Four 600 V contacts leave a switch box through its back and plug onto busway bars. This part holds and separates them; 2,000 a year.

Datum: the outlet's centre on the back's outer face, given as across/along. The contacts stand at 6/-73.5, 18/-24.5, -6/24.5 and -18/73.5; with its spring each fills 40 x 20 mm. They are bolted to 20 x 4.8 mm coated straps, whose busway side lies 24 mm inside. Two pairs of straps pass 8 mm apart, centred on -59.5 and -10.5 along, and need a wall between them. A flat board presses the straps down from inside.

The back is 1.5 mm steel with an opening 87.8 x 180.8 mm and holes at ±51/±73.5. The outlet admits 25 mm behind it. Between contacts keep 25 mm through air and 51 mm over surfaces. Plugging in or out takes an estimated 4 x 2 x 60 N x 0.2 = 96 N.

The part is insulation, locator and support at once, so I mould it in one piece. Compression-moulded glass polyester (BMC) does not soften beside a warm joint. The tool parts at the flange, with 1 degree of draft.

An 87 x 180 mm nose passes the opening with 0.4 mm all round and ends 24 mm behind the back. A core forms four cells in it, 45 mm deep, one to a contact. Their 3 mm floor has windows of 41 x 20.8 mm and carries the straps when the contacts are pulled off.

On the strap side three ribs stand 22 mm high. At 3.2 mm thick they fit the 8 mm gaps, and a path over one is 44 mm longer. Their ends turn back 16 mm to lengthen the way round.

A 4 mm flange rests inside the back. Six posts end level with the straps' inner faces, so the board bears on straps and posts together. Plugging in then pulls each post's screw with about 96 / 6 = 16 N.

The model, in FreeCAD:

```python
"""Stab insulator.

The origin lies 24 mm inside the brief's datum, level with the straps' busway side.
x runs against the brief's across, y with its along, and z out toward the busway.
"""

from math import radians, tan
import FreeCAD as App
import Part
from FreeCAD import Vector

SHEET = 1.5
BAR = 4.8
DRAFT = 1
PILOT = 3.8
OUTLET_Y = 197
BAR_W = 20
BASE_WALL = 4
STAB_PITCH = 49
STAB_STEP = 12
STRAP_H = 24
NOSE = (87, 180)
STABS = [(k * STAB_STEP, OUTLET_Y + n * STAB_PITCH) for k, n in ((1.5, -0.5), (0.5, -1.5), (-0.5, 0.5), (-1.5, 1.5))]  # A, B, C, N
STRAP_RIBS, RIB_RETURN = [k * STAB_PITCH - 10.5 for k in (-1, 0, 1)], 16
CLAMP_POSTS = [(a, y) for y in (1.5 * STAB_PITCH, -1.5 * STAB_PITCH, -20) for a in (-51, 51)]
STAB_POSTS = CLAMP_POSTS[:4]


def polygon(points, z):
    points = [Vector(x, y, z) for x, y in points]
    return Part.makePolygon(points + points[:1])


def rect(x, y, z, r=0):
    """Wire from (-x, -y) to (x, y) at height z, with corner radius r."""
    if r <= 0:
        return polygon([(-x, -y), (x, -y), (x, y), (-x, y)], z)
    u, v = x - r, y - r
    up = Vector(0, 0, 1)
    return Part.Wire([
        Part.makeLine(Vector(-u, -y, z), Vector(u, -y, z)),
        Part.makeCircle(r, Vector(u, -v, z), up, 270, 360),
        Part.makeLine(Vector(x, -v, z), Vector(x, v, z)),
        Part.makeCircle(r, Vector(u, v, z), up, 0, 90),
        Part.makeLine(Vector(u, y, z), Vector(-u, y, z)),
        Part.makeCircle(r, Vector(-u, v, z), up, 90, 180),
        Part.makeLine(Vector(-x, v, z), Vector(-x, -v, z)),
        Part.makeCircle(r, Vector(-u, -v, z), up, 180, 270),
    ])


def pad(x, y, root, tip, r=0):
    """Drafted block, full size at the root."""
    inset = abs(tip - root) * tan(radians(DRAFT))
    return Part.makeLoft([rect(x, y, root, r), rect(x - inset, y - inset, tip, r - inset)], True, True)


def boss(points, d, root, tip):
    """Drafted posts, d across at the tip."""
    h = abs(tip - root)
    axis = Vector(0, 0, 1 if tip > root else -1)
    return [Part.makeCone(d / 2 + h * tan(radians(DRAFT)), d / 2, h, Vector(x, y, root), axis) for x, y in points]


w, l, seat, tip = NOSE[0] / 2, NOSE[1] / 2, STRAP_H - SHEET, 2 * STRAP_H


def rib(z, inset=0):
    side = [
        (w - 2 - inset, 1.6 - inset),
        (w - 2 - inset, -RIB_RETURN + inset),
        (w - 5 + inset, -RIB_RETURN + inset),
        (w - 5 + inset, -1.6 + inset),
    ]
    return polygon(side + [(-a, v) for a, v in reversed(side)], z)


p = pad(w + 16, l + 6, seat, seat - BASE_WALL, 6)
p = p.multiFuse([pad(w, l, seat, end, 5) for end in (0, tip)]).removeSplitter()
p = p.cut(pad(w - 3, l - 3, tip, 3, 3))

web = pad(w - 1.5, 2.2, 3, tip)
p = p.multiFuse([web.translated(Vector(0, y, 0)) for y in (-STAB_PITCH, 0, STAB_PITCH)]).removeSplitter()

# their returned ends keep the stabs 57 apart over the surface
strap_rib = Part.makeLoft([rib(0), rib(-22, 22 * tan(radians(DRAFT)))], True, True)
p = p.multiFuse([strap_rib.translated(Vector(0, y, 0)) for y in STRAP_RIBS]).removeSplitter()

slot = Part.Face(rect(20.5, BAR_W / 2 + 0.4, 0, 0.5)).extrude(Vector(0, 0, 3))
for a, y in STABS:
    p = p.cut(slot.translated(Vector(-a, y - OUTLET_Y, 0)))

p = p.multiFuse(boss(CLAMP_POSTS, 11, seat - 1, -BAR)).removeSplitter()
for hole in boss(STAB_POSTS, PILOT, seat, seat - 12.5) + boss(CLAMP_POSTS, PILOT, -BAR, 11 - BAR):
    p = p.cut(hole)

result = p.removeSplitter()
Part.show(result)
```
